This is the knuckle-side bone of an unpowered prosthetic finger, 200 a year. Datum is the knuckle centre, x to the tip, z to the back.

It slides through 70° on an oiled steel track about the datum: radius 15 mm, flange 11.5 wide and 1.6 thick, stem 8.8 wide. Two ribs on the track, 0.9 wide and 2.8 mm to each side of the middle, rise to a radius of 15.95 mm, and the foot passes over them as it bends. At (48, 0) a 3.46 mm barrel joins it to a fork 11.8 mm wide inside, with a return spring 9.2 mm across and 9.2 long round the barrel. It carries a locking lever 8 mm wide, 4.2 at its 3 mm pin at (26.2, 5.0) and 9.5 at its button, which stands on a 2.7 mm coil spring, a prop 7.8 wide on a 2 mm pin at (18.2, -1.6), and a link 2 mm thick on a 2 mm pin at (51.1, 2.6). Another such link passes from the track at (11.3, 4.3) to the fork's lugs at (53.9, -7.2), with the finger straight. The lugs, 2.5 mm in radius and 6.8 wide over both, stop against this part at full bend.

Fingers stand 21 mm apart. A 68 kg bag puts 2,060 N on the barrel; at the fingertip it would be 13,000 N. Keep it light and sweat-proof.

It must be strong, light and proof against sweat, so I mill it from titanium grade 5 and anodise it, because bare titanium galls where it slides.

The foot is a saddle of 15.1 mm radius between two cheeks, 15.6 mm wide overall. Lips on the cheeks hook under the track's flange, so no pin is needed at the knuckle. The lever and prop lie in a hollow open to the back, 8.2 mm wide, 4.4 at the lever's pin and 9.7 round its button. Undercuts and three 5 mm side holes take out weight.

The far end is a drum 11.6 mm wide for the fork. The spring needs a room of 9.6 mm there, which leaves two ears of 1 mm. Under the bag the barrel bears on them with 2,060 / (2 × 1 × 3.46) = 298 MPa, against about 830. At the fingertip they would yield from about 30 kg, so that case is missed. Thicker ears would need a wider joint. A slope in the room takes the spring's fixed leg.

The model, in FreeCAD:

```python
"""First segment 105."""

import math
import FreeCAD as App
import Part
from FreeCAD import Vector

FIRST, PLATE_END, PIVOT_X, BUTTON_LENGTH, PORTS = 48, 23.6, 26.2, 12.6, 3
POSITIONS, STEP, TRIP = 11, 6.5, 5  # the travel follows from the pitch of the teeth
TRAVEL = (POSITIONS - 1) * STEP + TRIP
FIRST_TOOTH, TOOTH_LEAN, TOOTH_HOOK, TOOTH_GAP = 35, 6.5, 1.5, 97  # the lower flank is undercut, so that the pawl can't ride out
PLAY = 0.1  # between faces that slide
CORNER, DEEP_CORNER = 0.8, 1.3  # inside corners of milled pockets
EDGE = 0.4  # chamfers that clear these corners
THROUGH = 20  # wider than any finger
TRACK_R = 15
TRACK_W = 11.5
FLANGE_R = 13.4
STEM_W = 8.8
RIB_Y = 2.8
RIB_WAY = 1.7
RIB_R = 15.95
TRACK_EYE, FIRST_EYE = (12.1, 21), (4.1, 40)
MIDDLE_EYE = (9.3, -51)
LINK_T = 2
LUG_R = 2.5
DRUM_EYE_R = 2
SLOT_W = LINK_T + 2 * PLAY
PIN_HOLE = 2.03
BORE = 3.5
BARREL_D = 3.46
DRUM_R = 5.5
DRUM_W = 11.6
SHOULDER_HEEL = -6.8 - 3j
SHOULDER_R = 5.25
STOP_X = 0.4
FOOT_ROWS = ((8, 7.8, -7.9, 10.3, 6.5), (12.5, 7.8, -7.9, 9.7, 6), (17, 7.8, -7.6, 8.8, 3.8), (23, 7.7, -7.2, 8, 2.8))
NECK_ROWS = ((-12, 7.6, -6.4, 7, 2.6), (-5, 7.5, -5.9, 6.5, 2.6), (1, 7.3, -5.5, 6.1, 2.8))  # from the middle joint
FLOOR_Z, LEDGE_X, BENCH_Z = -5.4, -10, -3
FOOT_ANGLES, LIP_R = (-29, 34.4), 11.55
LIP_GAP, LIP_ANGLES = (-2.2, 3.7), (-15, 22)  # two lips a side, each cut along its tangent
NOTCH_W, NOTCH_X, NOTCH_Z, THROAT_Z, THROAT_SLOPE = 2.7, -14.1, -0.6, -2.3, 45
SCOOP_R, SCOOP_X, SCOOP_Z = 14, -3.8, 5.75
RIDGE_AT, RIDGE_R, RIDGE_W = -1.25 + 5.05j, 1.6, 10.4  # a bead across the back, behind the straight stop
UNDERCUT_X, UNDERCUT_D, UNDERCUT_H, UNDERCUT_W, UNDERCUT_WAIST = 19.8, 8, 6, 11.8, 9.3
PORT_D = 5
PORT_X = 23.5
PORT_PITCH = 6.2
PLATE_W, NECK_W, BUTTON_W, BUTTON_END = 8, 4.2, 9.5, -6.8
BUTTON_Z = 5.4
LEVER_PIN_SEAT = 3.03
PAWL_LIFT = 2.6
PROP_AT = 18.2 - 1.6j
WIRE = 1
COIL_START = 45
SPRING_ROOM_W, SPRING_ROOM_X, SPRING_ROOF = 9.6, -6.2, 3.8
LEG_HOLE_D, LEG_HOLE_UP, LEG_HOLE_Y = 3.2, 2.5, -3.15  # a flat-bottomed hole carries the slope on for the fixed leg; its drill nicks the throat
LEVER_SPRING_Y = 2.9
SPRING_BORE = 2.8
SPRING_FLOOR = -4.3


def polar(radius, angle):
    return complex(radius * math.cos(math.radians(angle)), radius * math.sin(math.radians(angle)))


def bearing(point):
    return math.degrees(math.atan2(point.imag, point.real))


def at(point, y=0):
    return Vector(point.real, y, point.imag)


def link_span(length, anchor, eye):
    return length + polar(*eye) - polar(*anchor)


def folded(length, anchor, eye, bend):
    """How far a link folds the next joint when this one is bent."""
    reach, link = length - polar(anchor[0], anchor[1] + bend), abs(link_span(length, anchor, eye))
    return eye[1] - bearing(reach) + math.degrees(math.acos((link ** 2 - abs(reach) ** 2 - eye[0] ** 2) / (2 * abs(reach) * eye[0])))


LEVER_WAY = polar(1, -TOOTH_LEAN)
TOOTH_TIP = polar(TRACK_R, FIRST_TOOTH)
NEXT_TOOTH = polar(1, -STEP)
PAWL_WAY = polar(1, -TOOTH_LEAN - TOOTH_HOOK)
FLANK_WAY = 1j * PAWL_WAY / NEXT_TOOTH
TREAD_WAY = FLANK_WAY * polar(1, -TOOTH_GAP)
FLANK = -((polar(TRACK_R, FIRST_TOOTH - STEP) - TOOTH_TIP) / TREAD_WAY).imag / math.sin(math.radians(TOOTH_GAP))
TOOTH_ROOT = TOOTH_TIP - FLANK * FLANK_WAY
SLOPE_WAY = polar(1, COIL_START + 90)
SLOPE_AT = polar(BARREL_D / 2 + WIRE + PLAY / 3, COIL_START)
KNEE = SLOPE_AT + SLOPE_WAY * (SPRING_ROOF - SLOPE_AT.imag) / SLOPE_WAY.imag


def lever_pivot():
    """Just above the line of the lower tooth's thrust."""
    thrust = (TOOTH_TIP + TOOTH_ROOT) / 2 * NEXT_TOOTH
    return thrust + LEVER_WAY * (PIVOT_X - thrust.real) / LEVER_WAY.real


def blend(rows, x):
    """The row at x, on curves that pass through the given rows and never overshoot them."""
    k = min(max(sum(row[0] <= x for row in rows) - 1, 0), len(rows) - 2)

    def slope(i, column):
        rates = [(rows[j + 1][column] - rows[j][column]) / (rows[j + 1][0] - rows[j][0]) for j in (max(i - 1, 0), min(i, len(rows) - 2))]
        return 2 * rates[0] * rates[1] / sum(rates) if rates[0] * rates[1] > 0 else 0

    step = rows[k + 1][0] - rows[k][0]
    t = (x - rows[k][0]) / step
    return [(1 + 2 * t) * (1 - t) ** 2 * rows[k][c] + t * t * (3 - 2 * t) * rows[k + 1][c]
            + step * t * (1 - t) * ((1 - t) * slope(k, c) - t * slope(k + 1, c)) for c in range(1, len(rows[0]))]


def spaced(start, end, count):
    return [start + (end - start) * k / count for k in range(count + 1)]


def oval(angle, fullness):
    way = polar(1, angle)
    c, s = way.real, way.imag
    reach = (abs(c) ** fullness + abs(s) ** fullness) ** (-1 / fullness)
    return reach * c, reach * s


def hoop(points):
    curve = Part.BSplineCurve()
    curve.interpolate(Points=points, PeriodicFlag=True, Parameters=[float(k) for k in range(len(points) + 1)])
    return Part.Wire([curve.toShape()])


def finger_section(x, half, palm, back, fullness):
    ring = [oval(-90 + 15 * k, fullness) for k in range(24)]
    return hoop([Vector(x, half * u, (back + palm) / 2 + (back - palm) / 2 * v) for u, v in ring])


def finger_skin(rows, start, end):
    sections = [finger_section(x, *blend(rows, x)) for x in spaced(start, end, round((end - start) / 2))]
    return Part.makeLoft(sections, True, False, False, 8)


def shifted(rows, x):
    return tuple((row[0] + x, *row[1:]) for row in rows)


def path(*points):
    return Part.makePolygon([at(point) for point in points])


def arc(radius, start, end, centre=0):
    return Part.Arc(*(at(centre + polar(radius, angle)) for angle in (start, (start + end) / 2, end))).toShape()


def outline(*points):
    """A polygon of the side view."""
    return Part.Face(path(*points, points[0]))


def disc(centre, radius):
    return Part.Face(Part.Wire([Part.makeCircle(radius, at(centre), Vector(0, 1, 0))]))


def sector(inner, outer, start, end):
    return Part.Face(Part.Wire([
        arc(outer, start, end),
        path(polar(outer, end), polar(inner, end)),
        arc(inner, end, start),
        path(polar(inner, start), polar(outer, start)),
    ]))


def across(profile, width, y=0):
    """A profile of the side view, extruded about y."""
    return profile.translated(Vector(0, y - width / 2, 0)).extrude(Vector(0, width, 0))


def beside(profile, gap, width=10):
    """The profile on both sides of a gap."""
    return [across(profile, width, side * (gap + width) / 2) for side in (1, -1)]


def pocket(start, end, width, bottom, top, radius=CORNER):
    """A milled pocket from start to end along x."""
    room = Part.makeBox(end - start, width, top - bottom, Vector(start, -width / 2, bottom))
    return room.makeFillet(radius, [e for e in room.Edges if e.BoundBox.ZLength > (top - bottom) / 2])


def slot(start, end, radius, height):
    """A slot between two centres, extruded upwards."""
    ahead = (end - start).normalize() * radius
    side = Vector(-ahead.y, ahead.x, 0)
    wire = Part.Wire([
        Part.makeLine(start - side, end - side),
        Part.Arc(end - side, end + ahead, end + side).toShape(),
        Part.makeLine(end + side, start + side),
        Part.Arc(start + side, start - ahead, start - side).toShape(),
    ])
    return Part.Face(wire).extrude(Vector(0, 0, height))


def lever_outline(button_x):
    end = PLATE_END + 6 * PLAY  # the plate's end swings forward as the lever rocks, and the button's root back
    side, neck, corner = PLATE_W / 2 + PLAY, NECK_W / 2 + PLAY, CORNER + PLAY
    middle, a, b = button_x - 1.5 * PLAY, BUTTON_LENGTH / 2 + 3 * PLAY, BUTTON_W / 2 + PLAY
    # The fillet between neck and button touches the ellipse at t
    low, high = 0, math.pi / 2
    for _ in range(60):
        t = (low + high) / 2
        normal = Vector(-math.cos(t) / a, math.sin(t) / b, 0).normalize()
        centre = Vector(middle - a * math.cos(t), b * math.sin(t), 0) + normal * CORNER
        if centre.y < neck + CORNER:
            low = t
        else:
            high = t
    up = Vector(0, 0, 1)
    half = [
        Part.makeLine(Vector(0, 0, 0), Vector(0, side, 0)),
        Part.makeLine(Vector(0, side, 0), Vector(end - corner, side, 0)),
        Part.makeCircle(corner, Vector(end - corner, side - corner, 0), up, 0, 90),
        Part.makeLine(Vector(end, side - corner, 0), Vector(end, neck + CORNER, 0)),
        Part.makeCircle(CORNER, Vector(end + CORNER, neck + CORNER, 0), up, 180, 270),
        Part.makeLine(Vector(end + CORNER, neck, 0), Vector(centre.x, neck, 0)),
        Part.makeCircle(CORNER, centre, up, 270, 360 + math.degrees(math.atan2(-normal.y, -normal.x))),
        Part.Ellipse(Vector(middle, 0, 0), a, b).toShape(0, math.pi - t),
    ]
    other = [e.mirror(Vector(0, 0, 0), Vector(0, 1, 0)) for e in reversed(half)]
    return Part.Face(Part.Wire(half + other))


joint, slide = FIRST, TRACK_R + PLAY
drum = across(disc(joint, DRUM_R), DRUM_W)
drum = drum.makeChamfer(EDGE, [e for e in drum.Edges if isinstance(e.Curve, Part.Circle)])

segment = finger_skin(FOOT_ROWS + shifted(NECK_ROWS, joint), FOOT_ROWS[0][0], joint + STOP_X)
segment = segment.cut(Part.makeSphere(SCOOP_R, Vector(joint + SCOOP_X, 0, SCOOP_Z + SCOOP_R), Vector(0, 1, 0)))
ridge = at(joint + RIDGE_AT)
ridge_end = Vector(0, RIDGE_W / 2, 0)
bead = Part.Ellipse(ridge + ridge_end, ridge - Vector(RIDGE_R, 0, 0), ridge).toShape(0, math.pi)
bead = Part.Face(Part.Wire([bead, Part.makeLine(ridge - ridge_end, ridge + ridge_end)]))
segment = segment.fuse(bead.revolve(ridge, Vector(0, 1, 0), 360)).removeSplitter()

# Throat: the fork's lugs stop on its slope at full bend
slope = polar(1, THROAT_SLOPE)
stop = joint + polar(MIDDLE_EYE[0], MIDDLE_EYE[1] - folded(FIRST, TRACK_EYE, MIDDLE_EYE, TRAVEL)) + LUG_R * slope * 1j
crook = stop + slope * (THROAT_Z - stop.imag) / slope.imag
segment = segment.cut(across(outline(stop - 10 * slope, crook, joint + 2 + THROAT_Z * 1j, joint + 2 - 12j), THROUGH))
heel_root = complex(-math.sqrt(SHOULDER_R ** 2 - SHOULDER_HEEL.imag ** 2), SHOULDER_HEEL.imag)
shoulder = Part.Face(Part.Wire([
    arc(SHOULDER_R, 160, bearing(heel_root), joint),
    path(joint + heel_root, joint + SHOULDER_HEEL, joint + polar(SHOULDER_R, 160)),
]))
segment = segment.cut(beside(shoulder, DRUM_W))
segment = segment.fuse(drum).removeSplitter()

# Foot: a saddle on the track, and two cheeks whose lips hook under its flange
segment = segment.cut(across(disc(0, slide), THROUGH).cut(across(sector(LIP_R, slide + 1, *FOOT_ANGLES), THROUGH)))
segment = segment.cut(across(disc(0, slide), STEM_W + 2 * PLAY))
low, high = LIP_ANGLES
way = Part.Face(Part.Wire([
    arc(slide, low, high),
    path(polar(slide, high), polar(1, high) * (slide + 8j), polar(FLANGE_R - PLAY, 60)),
    arc(FLANGE_R - PLAY, 60, -60),
    path(polar(FLANGE_R - PLAY, -60), polar(1, low) * (slide - 8j), polar(slide, low)),
]))
segment = segment.cut(across(way, TRACK_W + 2 * PLAY))
gap = outline(*(complex(x, z) for x, z in ((5, LIP_GAP[0]), (14, LIP_GAP[0]), (14, LIP_GAP[1]), (5, LIP_GAP[1]))))
segment = segment.cut(across(gap, TRACK_W + 2 * PLAY))
below = across(outline(-3j, 20 - 3j, 20 - 12j, -12j), THROUGH)
for rib in beside(disc(0, RIB_R + 0.3), 2 * RIB_Y - RIB_WAY, RIB_WAY):
    segment = segment.cut(rib.common(below))

# Hollow under the lever, with a ledge that stops the button
pivot = lever_pivot()
lever_swing = math.degrees(PAWL_LIFT / abs(pivot - TOOTH_ROOT))
ledge = (pivot + (joint + BUTTON_END + BUTTON_Z * 1j - pivot) * polar(1, -lever_swing)).imag
button_x = joint + BUTTON_END - BUTTON_LENGTH / 2
lever = lever_outline(button_x)
segment = segment.cut(lever.translated(Vector(0, 0, ledge)).extrude(Vector(0, 0, 12)))
bench = lever.translated(Vector(0, 0, BENCH_Z)).extrude(Vector(0, 0, ledge - BENCH_Z))
segment = segment.cut(bench.common(pocket(0, joint + LEDGE_X, PLATE_W + 4 * PLAY, BENCH_Z, ledge, DEEP_CORNER)))
neck_r = NECK_W / 2 + PLAY
segment = segment.cut(slot(Vector(0, 0, FLOOR_Z), Vector(PIVOT_X + NECK_W - neck_r, 0, FLOOR_Z), neck_r, BENCH_Z - FLOOR_Z))
segment = segment.cut(pocket(0, PLATE_END + 6 * PLAY, PLATE_W + 2 * PLAY, FLOOR_Z, BENCH_Z, DEEP_CORNER))
start, end = UNDERCUT_X, joint + LEDGE_X - UNDERCUT_D / 2 - PLAY
reach = (UNDERCUT_W - UNDERCUT_D) / 2
for x in (start, end):
    segment = segment.cut(slot(Vector(x, -reach, -UNDERCUT_H / 2), Vector(x, reach, -UNDERCUT_H / 2), UNDERCUT_D / 2, UNDERCUT_H))
segment = segment.cut(Part.makeBox(end - start, UNDERCUT_WAIST, UNDERCUT_H, Vector(start, -UNDERCUT_WAIST / 2, -UNDERCUT_H / 2)))
segment = segment.cut(Part.makeCylinder(SPRING_BORE / 2, 2, Vector(button_x - 1.5, LEVER_SPRING_Y, SPRING_FLOOR)))

# Way of the link from the track to the fork's lugs
segment = segment.cut(pocket(PIVOT_X, joint + LEDGE_X - PLAY, SLOT_W + PLAY, FLOOR_Z, FLOOR_Z + 3))
segment = segment.cut(pocket(joint + NOTCH_X, joint, NOTCH_W, NOTCH_Z - 10, NOTCH_Z))

# Room for the return spring, and slot for the link on the drum's own pin
room = across(outline(*(joint + corner for corner in (KNEE - 8, KNEE, KNEE - 13 * SLOPE_WAY, -8 - 9j))), THROUGH)
segment = segment.cut(room.common(pocket(joint + SPRING_ROOM_X, joint + 9, SPRING_ROOM_W, 5 - 15, 5)))
leg = at(joint + SLOPE_AT + LEG_HOLE_UP * SLOPE_WAY, LEG_HOLE_Y)
segment = segment.cut(Part.makeCylinder(LEG_HOLE_D / 2, THROUGH, leg, at(-polar(1, COIL_START))))
eye = joint + polar(*FIRST_EYE)
segment = segment.cut(pocket(eye.real - DRUM_EYE_R - 0.6, joint + 9, SLOT_W, 8 - 10, 8))

# Holes across the finger: a centre and a diameter each
ports = [(PORT_X + PORT_PITCH * k, PORT_D) for k in range(PORTS)]
for centre, d in [(joint, BORE), (eye, PIN_HOLE), (pivot, LEVER_PIN_SEAT), (PROP_AT, PIN_HOLE)] + ports:
    segment = segment.cut(across(disc(centre, d / 2), THROUGH))

result = segment
Part.show(result)
```
